The last planetary stage of a toy servo has to pass its torque to an output wheel beside it. This piece carries the planets and drives the wheel.

Datum: the ring gear's end face, on the stage's axis; plus is into the ring.

- Three PA6 planets, bores 2.5 mm, axes 5.25 mm from the centre, between +1.3 and +4.4 mm. The next stage begins at +4.6 mm.
- The ring has a recess 18.0 mm across and 1.2 mm deep.
- The output wheel has 18 teeth of module 1, 25° pressure angle and shift −0.2. Its axis is 16 mm away, its teeth lie between −0.15 and −2.7 mm.
- A plain 6.0 mm bearing hole in the housing starts at −2.8 mm and is open to −4.4 mm.
- Torque: 0.31 N m stalled.
- 50,000 a year.

Planets on one side and a wheel on the other suggest one moulding: disc, three pegs, gear and journal. There is then no joint to slip at 0.31 N m.

A 16 mm centre distance at module 1 gives 32 teeth in all, so this gear has 14, shifted by +0.2 to match the wheel. The tooth force is 0.31 / 0.007 = 44 N. On 2.55 mm of shared face, with a form factor of 0.4, that is about 43 MPa. Acetal stands it in a stall; repeated stalls are to be tested.

The disc is 17.8 mm across and turns in the ring's recess. Pegs of 2.3 mm each take 0.31 / (3 × 0.00525) = 20 N at the planet's middle, 1.75 mm from the disc, or about 29 MPa at the root.

A 5.8 mm journal reaches to −4.1 mm, 1.3 mm into the housing's hole. A 3.4 mm bore thins the gear's core. The mould parts at the disc, and a flat on the rim keeps the gate's stub off the ring.

The part in build123d (millimetres):

```python
"""Servo carrier."""

from functools import cache
from math import acos, cos, pi, radians, sin, tan
from build123d import *

PITCH = 8.0
RECESS = 6.0
DRAFT = 0.6
LEAD_IN = 0.3
CUT = Mode.SUBTRACT


def turned(points, axis=Axis.Z):
    """The solid that a (radius, place) outline sweeps about Z or X."""
    with BuildPart() as solid:
        with BuildSketch(Plane.XZ):
            Polygon(*(points if axis == Axis.Z else [(at, r) for r, at in points]), align=None)
        revolve(axis=axis)
    return solid.part


def block(x, y, z):
    """A box between pairs of coordinates."""
    return Solid.make_box(*(abs(b - a) for a, b in (x, y, z)), Plane((min(x), min(y), min(z))))


def prism(sketch, start, end, taper=0.0):
    """A sketch drawn from one height to another, shrinking on its way by the taper."""
    with BuildPart() as solid:
        extrude(sketch, abs(end - start), dir=(0, 0, 1))
        if taper:
            draft([face for face in solid.faces() if abs(face.normal_at().Z) < 0.5], Plane.XY, taper)
        if end < start:
            mirror(about=Plane.XY, mode=Mode.REPLACE)
    return solid.part.moved(Pos(0, 0, start))


def post(d, start, end, at=(0, 0), taper=DRAFT):
    """A round post along Z that is d across at its start, and shrinks toward its end."""
    tip = d / 2 - abs(end - start) * tan(radians(taper))
    return turned([(0, start), (d / 2, start), (tip, end), (0, end)]).moved(Pos(*at))


MODULE, FINE = 1.0, 0.5  # of this gear and the output wheel, and of the planetary stages
PRESSURE = radians(20)
STRONG, SHIFT = radians(25), 0.2  # pressure angle of this gear and the output wheel, and this gear's shift, which the wheel gives up
ADDENDUM, DEDENDUM, BACKLASH = 0.85, 1.2, 0.2  # in modules


def flank(teeth, module, tip=ADDENDUM, root=DEDENDUM, thin=BACKLASH / 2, pressure=PRESSURE, shift=0.0):
    """(radius, half angle) up one involute flank: root, start of the curve, its middle, tip."""
    pitch = teeth * module / 2
    base, low, high = pitch * cos(pressure), pitch - (root - shift) * module, pitch + (tip + shift) * module
    roll = lambda r: tan(acos(base / r)) - acos(base / r)
    half = lambda r: (pi / 2 - thin + 2 * shift * tan(pressure)) / teeth + roll(pitch) - roll(max(r, base))
    start = max(base, low + 0.2 * module)
    return [(r, half(r)) for r in (low, start, (start + high) / 2, high)]


def toothed(teeth, points):
    """The outline of a wheel with one tooth on +X."""
    with BuildSketch() as outline:
        with BuildLine():
            for k in range(teeth):
                at = lambda n, side, k=k: (points[n][0] * cos(2 * pi * k / teeth + side * points[n][1]),
                                           points[n][0] * sin(2 * pi * k / teeth + side * points[n][1]))
                Line(at(0, -1), at(1, -1))
                ThreePointArc(at(1, -1), at(2, -1), at(3, -1))
                Line(at(3, -1), at(3, 1))
                ThreePointArc(at(3, 1), at(2, 1), at(1, 1))
                Polyline(at(1, 1), at(0, 1), at(0, -1, k + 1))
        make_face()
    return outline.sketch


SUN = 9
PLANET = 12
PLANETS = 3
SERVO_PINION = 14
DRIVER = dict(pressure=STRONG, shift=SHIFT, tip=1.0)
ORBIT = (SUN + PLANET) * FINE / 2
STAGE = 4.6
DISC = 1.2
PEG = 2.3
DISC_BORE = 18.0
GATE_FLAT = 8.4


@cache
def spider():
    """A planet carrier's disc and pegs."""
    with BuildPart() as carrier:
        add(post(DISC_BORE - 0.2, 0.1, DISC - 0.1, taper=0))
        add(block((-PITCH, PITCH), (GATE_FLAT, DISC_BORE), (0, DISC)), mode=CUT)  # keeps the gate's stub off the ring
        with PolarLocations(ORBIT, PLANETS):
            add(turned([(0, 0.5), (PEG / 2, 0.5), (PEG / 2, STAGE - 0.6), (PEG / 2 - LEAD_IN, STAGE - 0.3), (0, STAGE - 0.3)]))
    return carrier.part


SERVO_FACE = 2.7

with BuildPart() as carrier:
    add(spider())
    add(prism(toothed(SERVO_PINION, flank(SERVO_PINION, MODULE, **DRIVER)), -SERVO_FACE, 0.5))
    add(post(RECESS - 0.2, 0, -SERVO_FACE - 1.4, taper=0))
    add(post(RECESS - 2.6, DISC, -SERVO_FACE), mode=CUT)

result = carrier.part
```
